- Carries torque along a robot's forearm, from a gear at the elbow to a pinion at the wrist.
- Each end receives a hardened, knurled plug, 25.04 mm in diameter and 35 mm long, behind a collar 30 mm across. The two collar faces are 871 mm apart.
- The tube turns inside a straight 33 mm bore and must not touch it. In one of the three bores the tips of three M5 set screws stand 0.45 mm inside the wall, and the tube must clear them too.
- Torque: 26 N m rated and 54 N m peak, in both directions. The wrist joint turns 3.7 times slower than the tube; at rated torque the tube may add no more than 0.15° of wind-up at the joint.
- The bore is dry and closed.
- Three per robot, so 1,200 a year.

Stiffness governs here, not strength. A 30 × 3 mm steel tube, 871 mm long, has about 4,300 N m/rad. At 26 N m it twists by 0.34°, or 0.09° at the joint. A solid 15 mm bar would twist nearly ten times as much, and anything much thicker than 30 mm would use up the 1.5 mm of air in the bore, of which the set screws leave 1.05 mm.

Cold-drawn precision tube in C45 is round enough to leave its outside unmachined, but not surely straight enough. The usual limit of 1.5 mm per metre allows a bow of 1.3 mm over 871 mm, and a tube bowed that far can strike the set screws. So it is sawn to length, straightened to a bow of at most 0.5 mm, which a dial gauge shows as 1 mm in a turn, and reamed at both ends. That still keeps the work short for 1,200 pieces a year. Oil protects it.

The 24 mm bore is reamed to 25 mm for 37 mm at each end, 2 mm deeper than the plug, so the collar seats before the plug bottoms. The hard knurl cuts into the softer tube. The wall is 2.5 mm there, and 54 N m gives about 20 MPa.

The model, in FreeCAD:

```python
"""Torque tube. z runs from the wrist end of the whole shaft toward the elbow; the collar faces lie at z = 127 and z = 998."""

import FreeCAD as App
import Part
from FreeCAD import Vector

FOREARM = 1400

NOSE_X = -259
NOSE_T = 16
NOSE_FRONT = NOSE_X - NOSE_T
WRIST_REAR = -195
WRIST_FLANGE_X = -FOREARM - WRIST_REAR
BRIDGE_AT = 122
SHAFT_FROM = BRIDGE_AT + 2 - FOREARM
BEAM_SOCKET = 3
FLARE_LENGTH = 70
BEAM_FROM, BEAM_TO = WRIST_FLANGE_X + FLARE_LENGTH - 20, NOSE_FRONT + BEAM_SOCKET
TORQUE_TUBE = 30
TORQUE_WALL = 3
PLUG_D = 25
PLUG_L = 35
SHAFT_COLLAR = 4
TORQUE_FROM, TORQUE_TO = BEAM_FROM + 2 + SHAFT_COLLAR - SHAFT_FROM, BEAM_TO - 2 - SHAFT_COLLAR - SHAFT_FROM
thickness = TORQUE_TO - TORQUE_FROM

start = Vector(0, 0, TORQUE_FROM)
end = Vector(0, 0, TORQUE_TO)

piece = Part.makeCylinder(TORQUE_TUBE / 2, thickness, start)
piece = piece.cut(Part.makeCylinder(TORQUE_TUBE / 2 - TORQUE_WALL, thickness, start))
piece = piece.cut(Part.makeCylinder(PLUG_D / 2, PLUG_L + 2, end, Vector(0, 0, -1)))
piece = piece.cut(Part.makeCylinder(PLUG_D / 2, PLUG_L + 2, start))

result = piece
Part.show(result)
```
